On a steered wheel unit, this part is fixed under a stationary toothed ring and marks the ends of the steering range, both for two inductive switches and for a hard stop. All three ride on the plate turning below, at 92 mm from the steering axis: an 8 mm steel pin, which must be stopped when its centre is 52° to either side of this part's middle, and a switch 9.5° to each side of the pin, flush with the plate, which must trip (range 2 mm on steel) once its centre is within 49.5° of that middle. The ring's flat underside is free from 80 to 107 mm radius and 4 mm above the plate, the pin reaches to 1 mm from it and has a 0.8 mm chamfer at its tip, blind M8 holes from above lie at 0° and ±45° on 90 mm radius, the steering can push with 170 N m, and 600 are needed a year.

The switches need steel and the stop needs strength, so one flat arc of S355 can do both. I laser cut it from 3 mm sheet, which leaves 1 mm to the plate and to the switches. The arc is 14 mm wide on the 92 mm radius.

Each end has a notch of 4 mm radius, 2 mm deep, that the pin seats in. The push is 170 / 0.092 = 1,850 N. The pin overlaps the sheet by 2 mm, of which its chamfer takes 0.8 mm, and the notch is 6.9 mm across, so the pressure on the other 1.2 mm is about 223 MPa, under the yield of 355 MPa. The floor of the notch lies at 49.5°, where the switches must trip.

Four M4 countersunk screws hold it, at ±12° and ±35°, which keeps their threads between the ring's M8 holes. The heads are sunk 0.1 mm below the face, so that they pass the switches and the plate.

The part in FreeCAD (millimetres):

```python
"""Striker, drawn upside down: z = 0 lies against the ring, and the countersunk face at z = 3 looks down to the plate.

The z axis is the steering axis, and the part's middle lies on +x.
"""

import math

import FreeCAD as App
import Part
from FreeCAD import Vector

STEER_RANGE = 120  # degrees each way
CLEAR = {2.5: 2.7, 3: 3.4, 4: 4.5, 6: 6.6, 8: 9}  # clearance holes
SUNK_HEAD = 2.24  # ISO 10642 head, in diameters
SUNK_BY = 0.1  # countersunk heads lie this far under the face


def ring_of(radius, angles):
    return [Vector(radius * math.cos(math.radians(a)), radius * math.sin(math.radians(a)), 0) for a in angles]


LIMIT_R = 92
STOP_PIN = 8
OVERRUN = 8
STRIKER_W, STRIKER_T, STRIKER_NOTCH = 14, 3, 2  # the pin seats in a notch at each end
STOP_HALF = math.degrees(math.asin(STOP_PIN / 2 / LIMIT_R))
STRIKER_HALF = 180 - STEER_RANGE - OVERRUN - STOP_HALF
STRIKER_ANGLES = (-35, -12, 12, 35)


def hole(d, deep, mouth):
    """A hole down from z = 0, with a 90 degree mouth of that width a side."""
    shank = Part.makeCylinder(d / 2, deep - mouth, Vector(0, 0, -deep))
    return shank.fuse(Part.makeCone(d / 2, d / 2 + mouth, mouth, Vector(0, 0, -mouth)))


def sunk_mouth(d):
    return (SUNK_HEAD * d + 2 * SUNK_BY - CLEAR[d]) / 2


def striker_outline():
    end = STRIKER_HALF + math.degrees(STRIKER_NOTCH / LIMIT_R)
    outer = ring_of(LIMIT_R + STRIKER_W / 2, (-end, 0, end))
    inner = ring_of(LIMIT_R - STRIKER_W / 2, (end, 0, -end))
    return Part.Face(Part.Wire([
        Part.Arc(*outer).toShape(),
        Part.makeLine(outer[-1], inner[0]),
        Part.Arc(*inner).toShape(),
        Part.makeLine(inner[-1], outer[0]),
    ]))


striker = striker_outline().extrude(Vector(0, 0, STRIKER_T))
corners = [e for e in striker.Edges if abs(e.CenterOfMass.z - STRIKER_T / 2) < 1e-6]
striker = striker.makeFillet(1.5, corners)

pin = Part.makeCylinder(STOP_PIN / 2, STRIKER_T, Vector(LIMIT_R, 0, 0))
for angle in (-STRIKER_HALF - STOP_HALF, STRIKER_HALF + STOP_HALF):
    striker = striker.cut(pin.rotated(Vector(0, 0, 0), Vector(0, 0, 1), angle))

screw_hole = hole(CLEAR[4], STRIKER_T, sunk_mouth(4))
for spot in ring_of(LIMIT_R, STRIKER_ANGLES):
    striker = striker.cut(screw_hole.translated(spot + Vector(0, 0, STRIKER_T)))

result = striker
Part.show(result)
```
